- Fixed under a cart, it receives the two tow pins of a vehicle that drives below. 100 a year.
- Datum: the cart's middle; y runs to the rear, heights are from the floor.
- Pins: 25 diameter, on the middle line. Their tips reach 355 raised, and 305 lowered, when the vehicle creeps under the cart at 0.1 m/s. Seated, they stand at y −450 and 150. They rise 160 behind those places, then move forward, and may be 30 off to the side and 25 lengthwise.
- Only the front pin may pull, with up to 2 kN; the rear one keeps the cart straight.
- Six cross tubes, undersides at 377, lie 205 apart, evenly about the middle. The vehicle's screw heads reach 298; leave 20 for the tail's rise.
- A flap hinges on M8 shoulder screws at y −341, 365 high, with its ears inside, and drops behind the front pin.
- Sensor magnets 46 to the right of the pins as seen from the front (+x), 6 behind each: the rear one is screwed on here, the front one (18 across) is on the flap and must be seen from below.

The pins need a guiding plate and the flap needs two upright walls, so a U of 4 mm S235 gives both: laser-cut, bent twice, 150 wide, 55 high and 915 long. It is welded under five of the cross tubes, with its floor at 322, which is 24 above the screw heads and 17 above the lowered pins. The 17 is less than the 20 for the tail's rise, but that rise comes from braking at speed: at 0.1 m/s the vehicle has 1/25 of the energy that it has when it tows at 0.5 m/s, so the lowered pins stay clear.

Each pin gets a window with a 100 mouth, 20° flanks and a 30 throat. The mouth allows 37 mm to the side and 31 lengthwise. The flanks turn forward travel into sideways pull, so the vehicle straightens the cart itself.

The front throat ends 0.5 mm ahead of its seated pin, the rear one 15 mm ahead, so the front pin alone pulls. The throat is 5 mm wider than the pin, so they touch along a narrow line across the 4 mm edge: at 2 kN with about 500 MPa by Hertz. A removable pin is usually allowed 2.5 times the yield strength, here 588 MPa, so the edge holds, though it will bed in a little. 67 mm of floor lie ahead of it.

Both walls have 8.2 holes for the hinge screws. A 24 hole lets the front magnet be read, and an M4 thread holds the rear one.

The part in CadQuery (millimetres):

```python
"""Tow channel. The origin lies at the cart's middle, in the channel's underside, 322 above the floor. A V window for each pin. The pins rise into the mouths; as the vehicle pulls, the flanks draw the cart into line."""

import math
import cadquery as cq

PINS_Y = (-250, 350)
PIN_D = 25
CART_SWITCH_AT = (46, 6)
MAGNET_WAY = 24
CART_Y = 200
CART_TOP = 417
CROSS_H = 40
CHANNEL_Z, CHANNEL_W, CHANNEL_T, CHANNEL_Y = 322, 150, 4, (-530, 385)
SOCKET_D, SOCKET_AHEAD, THROAT_L = 30, (PIN_D / 2 + 0.5, PIN_D / 2 + 15), 20  # from a seated pin's axis; only the front pin pulls
MOUTH_W = 100
MOUTH_L = 204
FLANK_ANGLE = 20
CATCH_Y = PINS_Y[0] - CART_Y + 109
CATCH_Z = 365
CATCH_SCREW_HOLE = 8.2


def magnet_places():
    """Over the vehicle's switches that sense the cart. They lie to one side, so a cart that is turned round isn't read."""
    return [(CART_SWITCH_AT[0], y + CART_SWITCH_AT[1] - CART_Y) for y in PINS_Y]


high = CART_TOP - CROSS_H - CHANNEL_Z
flank = THROAT_L + (MOUTH_W - SOCKET_D) / 2 / math.tan(math.radians(FLANK_ANGLE))
length = CHANNEL_Y[1] - CHANNEL_Y[0]

inside = (
    cq.Workplane("XY", origin=(0, CHANNEL_Y[0], CHANNEL_T))
    .box(CHANNEL_W - 2 * CHANNEL_T, length, high, centered=(True, False, False))
    .edges("|Y and <Z")
    .fillet(CHANNEL_T)
)
channel = (
    cq.Workplane("XY", origin=(0, CHANNEL_Y[0], 0))
    .box(CHANNEL_W, length, high, centered=(True, False, False))
    .edges("|Y and <Z")
    .fillet(2 * CHANNEL_T)
    .cut(inside)
)

for pin_y, ahead in zip(PINS_Y, SOCKET_AHEAD):
    y = pin_y - CART_Y
    seat = y - ahead + SOCKET_D / 2
    window = (
        cq.Workplane("XY")
        .moveTo(-SOCKET_D / 2, seat)
        .threePointArc((0, seat - SOCKET_D / 2), (SOCKET_D / 2, seat))
        .lineTo(SOCKET_D / 2, y + THROAT_L)
        .lineTo(MOUTH_W / 2, y + flank)
        .lineTo(MOUTH_W / 2, y + MOUTH_L)
        .lineTo(-MOUTH_W / 2, y + MOUTH_L)
        .lineTo(-MOUTH_W / 2, y + flank)
        .lineTo(-SOCKET_D / 2, y + THROAT_L)
        .close()
        .extrude(CHANNEL_T)
    )
    window = window.edges("|Z").edges("not(<Y or >Y)").fillet(20)
    window = window.edges("|Z").edges(">Y").fillet(12)
    channel = channel.cut(window)

catch_holes = (
    cq.Workplane("YZ", origin=(0, CATCH_Y, CATCH_Z - CHANNEL_Z))
    .circle(CATCH_SCREW_HOLE / 2)
    .extrude(CHANNEL_W, both=True)
)
channel = channel.cut(catch_holes)

for place, diameter in zip(magnet_places(), (MAGNET_WAY, 4)):
    channel = channel.cut(cq.Workplane("XY").moveTo(*place).circle(diameter / 2).extrude(CHANNEL_T))

result = channel
```
